- Purpose: pass the thrust of a ball nut to the carriage of a camera lift.
- Datum: the screw's axis, with z = 0 on the upper face of the nut's flange.
- Ball nut: 28 mm body, 32 mm long above that face; four 5.5 mm flange holes on a 38 mm circle, at 45° to the carriage.
- Carriage: a groove 44.05 mm wide and 1 mm deep, whose floor is a flat face 26 mm from the axis. Two M5 screws come through it, 15 mm to either side of the axis at z = 27, and reach 8.5 mm past the face.
- Force: up to 300 N along the screw, both ways, if the lift jams.
- It rises with the carriage, so weight counts. Grease, indoor air.

The thrust acts 26 mm from the carriage, so the joint sees 300 × 26 = 7.8 N m. Pushed upward, the bracket pries about its top edge. At 36 mm height that edge is 9 mm above the screws, which gives 7800 / 9 / 2 = 430 N on each, a fraction of what an M5 clamps with.

I mill it from a 6061 block, 44 x 48 x 36 mm. The 44 mm width fits the groove and so keeps the bracket square. For that the two upright edges at the carriage stay sharp, broken by 0.3 mm at most; only the far two are rounded by 2 mm. The groove is 1 mm deep, so with the same rounding at the carriage the bracket would be at most 43.46 mm wide inside it. That would leave 0.59 mm of play instead of 0.05, and the bracket could lean by more than half a degree, which would load the nut sideways. A 28.1 mm bore runs right through and surrounds the nut's whole body, with 8 mm of wall at the sides.

The flange's four M5 threads go 12 mm up from below. The carriage's two threads cross above them, since at the same height they would run into each other.

The model, in OpenSCAD:

```openscad
// Nut bracket.

$fn = 96;

PITCH = 0.8;  // M5
LEAD_IN = 0.5;
POST_W = 120;
POST_Y = -55;
CARRIAGE_T = 10;
CARRIAGE_Y = POST_Y + POST_W / 2;
SEAT = 1;
SEAT_Y = CARRIAGE_Y + CARRIAGE_T - SEAT;
SCREW_Y = 40;
NUT_D = 28;
NUT_CIRCLE = 38;
BRACKET_W = 44;
BRACKET_H = 36;
BRACKET_R = 2;
BRACKET_SCREW_X = 15;
BRACKET_SCREW_Z = 27;
SIDES = [-1, 1];

reach = SCREW_Y - SEAT_Y;
eps = 0.01;

// The cutters start at the face z = 0 and go up into the part.

module drilled(diameter, depth) {
    translate([0, 0, -eps])
        cylinder(d = diameter, h = depth + eps);
}

// A 90 degree cone that opens to the diameter.
module sunk(diameter, depth) {
    translate([0, 0, -eps])
        cylinder(r1 = diameter / 2 + eps, r2 = diameter / 2 - depth, h = depth + eps);
}

// A bore with a lead-in.
module seat(diameter, depth) {
    drilled(diameter, depth);
    sunk(diameter + 2 * LEAD_IN, LEAD_IN);
}

// A blind thread, drilled three pitches deeper.
module tapped(size, depth) {
    drilled(size, depth);
    drilled(size - PITCH, depth + 3 * PITCH);
}

module profile() {
    // the edges at the carriage fit its groove: sharp, broken by 0.3 at most
    hull() {
        translate([-BRACKET_W / 2, -reach])
            square([BRACKET_W, BRACKET_W / 2 + reach - BRACKET_R]);
        for (i = SIDES)
            translate([i * (BRACKET_W / 2 - BRACKET_R), BRACKET_W / 2 - BRACKET_R])
                circle(r = BRACKET_R);
    }
}

difference() {
    linear_extrude(height = BRACKET_H)
        profile();

    seat(NUT_D + 0.1, BRACKET_H + eps);

    for (i = [0 : 3])
        rotate([0, 0, 45 + 90 * i])
            translate([NUT_CIRCLE / 2, 0, 0])
                tapped(5, 12);

    for (i = SIDES)
        translate([i * BRACKET_SCREW_X, -reach, BRACKET_SCREW_Z])
            rotate([-90, 0, 0])
                tapped(5, 10);
}
```
